- A cinema camera of up to 3 kg is screwed and strapped down on this layer, which must stop it from twisting or creeping. Full throttle presses it down with 126 N.
- Datum: the mount's tilt axis, on its centre line; y is negative forward.
- Below lies a flat face, 60 mm wide from y -111.5 to -9.5, then 50.7 mm wide to y 4, where it turns between fixed frames 51 mm apart.
- Openings in that face: a 6.5 mm slot for the camera screw, y -103.5 to -47; 6 mm holes at (±11.5, -89.5); hexagons, 3.4 mm from centre to corner, at x ±12.7, y -18, -27.6, -37.2, -56.5, -66.1, -75.7, and at x ±21, y -22.8, -32.4, -61.3, -70.9.
- Flush 6.8 mm screw heads at (±19.3, -7.5) and (±19.3, -45) must stay reachable.
- 15 mm straps pass at x ±22.7, between y -107.5 and -82.5.
- Outdoors; 300 a year.

Grip without much give is the aim, so this is a thin sheet: chloroprene rubber, 1.5 mm thick, bonded down. A thick pad would let a 3 kg camera rock. Spread over most of the face, 126 N is only a few hundredths of a megapascal.

The outline stays inside the face below. It is 57.5 mm wide up to y -10, then 50.4 mm wide to y 3.7, which leaves 0.3 mm to each fixed frame as the mount tilts.

The camera slot, round holes and hexagons repeat those underneath, so the screw slides its full way and the hexagons stay open. The four screw heads get 6.8 mm holes and come out without peeling the pad. Each strap has a slot of 4 x 25 mm, with 4 mm of rubber left outside it.

The sheet is cut by water jet. Twenty small hexagons need no tooling that way, and the soft sheet isn't pushed about by a cutter. It must not be laser cut: chloroprene rubber contains chlorine, and the beam would release hydrogen chloride, which is toxic and corrodes the machine.

CAD program (CadQuery, mm):

```python
"""Camera pad. X and Y are measured from the tilt axis, on the centre line; Z = 0 is the pad's underside, 3.5 above that axis."""

import cadquery as cq

SIDES = (1, -1)
M3_SINK = 6.8  # ISO 10642
FRAME_INSIDE = 25.5
CRADLE_FRONT = -111.5
CRADLE_BACK = 4
RAIL_END = -8.5
CAMERA_PAD_T = 1.5
CAMERA_PAD_W = 57.5
CAMERA_SCREWS = [(19.3, -7.5), (19.3, -45)]
CAMERA_SLOT, CAMERA_SLOT_W = (-103.5, -47), 6.5  # for a 1/4-20 camera screw
CAMERA_HOLE, CAMERA_HOLE_D = (11.5, -89.5), 6
HONEYCOMB = [(12.7, -18), (12.7, -27.6), (12.7, -37.2), (12.7, -56.5), (12.7, -66.1), (12.7, -75.7), (21, -22.8), (21, -32.4), (21, -61.3), (21, -70.9)]
HONEYCOMB_R = 3.4
STRAP_SLOT, STRAP_SLOT_X, STRAP_SLOT_W = (-107.5, -82.5), 22.7, 4  # the front 7 mm of each slot lies over a hinge eye of the mount, and 15 mm webbing passes behind that


def symmetric(half):
    """The corners of a whole outline, from those on its +x side."""
    return [*half, *[(-x, y) for x, y in reversed(half)]]


def both_sides(points):
    return [(side * x, y) for x, y in points for side in SIDES]


honeycomb = (
    cq.Workplane("XY")
    .pushPoints(both_sides(HONEYCOMB))
    .polygon(6, 2 * HONEYCOMB_R)
    .extrude(CAMERA_PAD_T)
    .edges("|Z")
    .fillet(1.05)
)

strap_slots = (
    cq.Workplane("XY")
    .pushPoints(both_sides([(STRAP_SLOT_X, sum(STRAP_SLOT) / 2)]))
    .rect(STRAP_SLOT_W, STRAP_SLOT[1] - STRAP_SLOT[0])
    .extrude(CAMERA_PAD_T)
    .edges("|Z")
    .fillet(1)
)

half, neck = CAMERA_PAD_W / 2, FRAME_INSIDE - 0.3
pad = (
    cq.Workplane("XY")
    .polyline(symmetric([(half, CRADLE_FRONT + 1.5), (half, RAIL_END - 1.5), (neck, RAIL_END - 1.5), (neck, CRADLE_BACK - 0.3)]))
    .close()
    .extrude(CAMERA_PAD_T)
    .edges("|Z")
    .fillet(1)
    .pushPoints([(0, sum(CAMERA_SLOT) / 2)])
    .slot2D(CAMERA_SLOT[1] - CAMERA_SLOT[0], CAMERA_SLOT_W, 90)
    .cutBlind(CAMERA_PAD_T)
    .pushPoints(both_sides([CAMERA_HOLE]))
    .circle(CAMERA_HOLE_D / 2)
    .cutBlind(CAMERA_PAD_T)
    .pushPoints(both_sides(CAMERA_SCREWS))
    .circle(M3_SINK / 2)
    .cutBlind(CAMERA_PAD_T)
    .cut(honeycomb)
    .cut(strap_slots)
)

result = pad
```
